This part joins a drone's folding arm to two flat 2 mm frame plates, 44 mm apart; 1,500 are needed a year, for dry outdoor use. With zero on the lower plate's top face under the hinge, X outward and Z up, a 6 mm pin lies across at Z 9, and the arm's root, 33 mm wide, swings down 100° from its flying position, where its flat end at X -5 must be stopped near Z 40 against 21 N m of thrust while leads leave its 25 mm bore, centred at Z 26. A lock's 6 mm upright post, held by an M3 screw, stands on top at X -19, with its 3 mm stop pin at X -27, Y 6; two buffer angles hang below on M3 screws at X -17 and -24, Y ±19.7; neighbours leave 36 mm inboard of the hinge and 50 mm of width, but a battery's leads cut across the corner inboard of X -24, at Y -17 to -23, between Z 19 and 31.

Two cheeks for the pin and a bridge between them for the stop make a channel, which is the same all along X. So I saw it from a 6061-T6 extrusion, then mill the side profile and the lock post's seat. An extruded channel this deep may be 0.5 mm off in width, more than the root's 0.4 mm of play in all, so the extrusion has 0.5 mm to spare on each cheek's inner face, and I mill these faces to size too.

The cheeks are 6 mm thick and 33.4 mm apart, 0.2 mm clear of the root on each side. The bridge is 9 mm thick, and its face at X -5 meets the root about 30 mm above the pin. Thrust of 21 N m therefore presses there with some 700 N. The pin returns the same force through both cheeks: 350 N on 6 x 6 mm, or 10 MPa. Below the bridge the channel is open for the leads.

The lock's post sits 3 mm deep in the bridge, over its M3 thread, and the stop pin has a reamed hole. Four reamed holes hold 2.5 mm pegs that reach into the top plate, so its screws don't take the sideways load alone. An opening in each cheek, from Z 11 to 32, lets the battery's leads past and leaves metal above and below for the threads.

CAD program (CadQuery, mm):

```python
"""Hinge block. Two cheeks carry the pivot; thrust presses the arm's root against the bridge between them."""

from math import acos, atan2, cos, degrees, hypot, radians, sin, tan
import cadquery as cq

PITCH = {2: 0.4, 2.5: 0.45, 3: 0.5, 4: 0.7, 12: 1}
DOWEL_PRESS = 0.02
PLATE = 2
GAP = 44
PIVOT_R, PIVOT_UP = 164, 9
PIN_D = 6
ROOT_R = 16.5
CHEEK_IN, CHEEK = ROOT_R + 0.2, 6
CHEEK_OUT = CHEEK_IN + CHEEK
BLOCK_BACK_R, STOP_R, BRIDGE = 133, 159, 9
BLOCK_SCREW_AT = [(147, s * (CHEEK_IN + CHEEK / 2)) for s in (-1, 1)]
BLOCK_PEG_D, BLOCK_PEG_LENGTH, BLOCK_PEG_AT = 2.5, 6, [(r + s * 8, t) for r, t in BLOCK_SCREW_AT for s in (-1, 1)]
ARM_STOP_SCREW_R = 140
KNOB_R = 145
KNOB_PIN_AT = (-8, 6)
KNOB_PIN_D = 3
KNOB_POST_D = 6
KNOB_POST_SEAT = 3


def polar(r, angle, centre=(0, 0)):
    return centre[0] + r * cos(radians(angle)), centre[1] + r * sin(radians(angle))


def heading(a, b):
    return degrees(atan2(b[1] - a[1], b[0] - a[0]))


def apart(a, b):
    return hypot(b[0] - a[0], b[1] - a[1])


def tangent_point(point, centre, r, side):
    return polar(r, heading(centre, point) + side * degrees(acos(r / apart(point, centre))), centre)


class Bore:
    """A hole from "at" along a direction. kind: drill, ream or tap. Blind ones end in the drill's point."""

    def __init__(self, at, along, d, depth, kind="drill", blind=False):
        self.at = at
        self.along = along
        self.d = d
        self.depth = depth
        self.kind = kind
        self.blind = blind

    @property
    def core(self):
        return self.d - PITCH[self.d] if self.kind == "tap" else round(self.d - 0.2, 1) if self.kind == "ream" else self.d

    @property
    def drilled(self):
        return self.depth + self.blind * (3 * PITCH[self.d] if self.kind == "tap" else 0.5 if self.kind == "ream" else 0)


UP = (0, 0, 1)
DOWN = (0, 0, -1)
SOUTH = (0, -1, 0)
POINT = tan(radians(31))


def drill(body, bores):
    for b in bores:
        # half section: x along the bore, y its radius
        outline = [(0, 0), (0, b.d / 2), (b.depth, b.d / 2)]
        if b.blind:
            outline += [(b.depth, b.core / 2), (b.drilled, b.core / 2), (b.drilled + b.core / 2 * POINT, 0)]
        else:
            outline += [(b.depth, 0)]
        plane = cq.Plane(origin=b.at, xDir=b.along, normal=(1, 0, 0))
        body = body.cut(cq.Workplane(plane).polyline(outline).close().revolve(360, (0, 0), (1, 0)))
    return body


STOP_SCREW_AT = [(r, t) for block_r, t in BLOCK_SCREW_AT for r in (block_r, ARM_STOP_SCREW_R)]
BLOCK_BORES = [
    Bore((0, CHEEK_OUT, PIVOT_UP), SOUTH, PIN_D, 2 * CHEEK_OUT, "ream"),
    *[Bore((r - PIVOT_R, t, z), way, 3, 7, "tap", True) for places, z, way in ((BLOCK_SCREW_AT, GAP, DOWN), (STOP_SCREW_AT, 0, UP)) for r, t in places],
    *[Bore((r - PIVOT_R, t, GAP), DOWN, BLOCK_PEG_D - DOWEL_PRESS, BLOCK_PEG_LENGTH - PLATE + 0.5, "ream", True) for r, t in BLOCK_PEG_AT],
    Bore((KNOB_R - PIVOT_R, 0, GAP), DOWN, 3, BRIDGE, "tap"),
    Bore((KNOB_R - PIVOT_R + KNOB_PIN_AT[0], KNOB_PIN_AT[1], GAP), DOWN, KNOB_PIN_D - 0.02, BRIDGE, "ream")]
KNOB_POST_BORE = Bore((KNOB_R - PIVOT_R, 0, GAP), DOWN, KNOB_POST_D, KNOB_POST_SEAT)

back, stop, pivot = BLOCK_BACK_R - PIVOT_R, STOP_R - PIVOT_R, (0, PIVOT_UP)
knee = (stop, GAP - BRIDGE - 3)
SIDE_VIEW = cq.Plane(origin=(0, CHEEK_OUT, 0), xDir=(1, 0, 0), normal=SOUTH)

side = (
    cq.Workplane(SIDE_VIEW)
    .moveTo(back, 0)
    .lineTo(0, 0)
    .threePointArc(polar(PIVOT_UP, 0, pivot), tangent_point(knee, pivot, PIVOT_UP, -1))
    .lineTo(*knee)
    .lineTo(stop, GAP)
    .lineTo(back, GAP)
    .close()
    .extrude(2 * CHEEK_OUT)
    .edges(cq.selectors.NearestToPointSelector((knee[0], 0, knee[1])))
    .fillet(5)
)
window = (
    cq.Workplane(SIDE_VIEW)
    .center(back, 21.5)
    .rect(36, 21)
    .extrude(2 * CHEEK_OUT)
    .edges("|Y")
    .fillet(6)
)
# the space between the cheeks, under the bridge
channel = (
    cq.Workplane("YZ", origin=(back, 0, 0))
    .rect(2 * CHEEK_IN, 2 * (GAP - BRIDGE))
    .extrude(GAP)
    .edges("|X")
    .fillet(3)
)
hinge = drill(side.cut(window).cut(channel), BLOCK_BORES + [KNOB_POST_BORE])

result = hinge
```
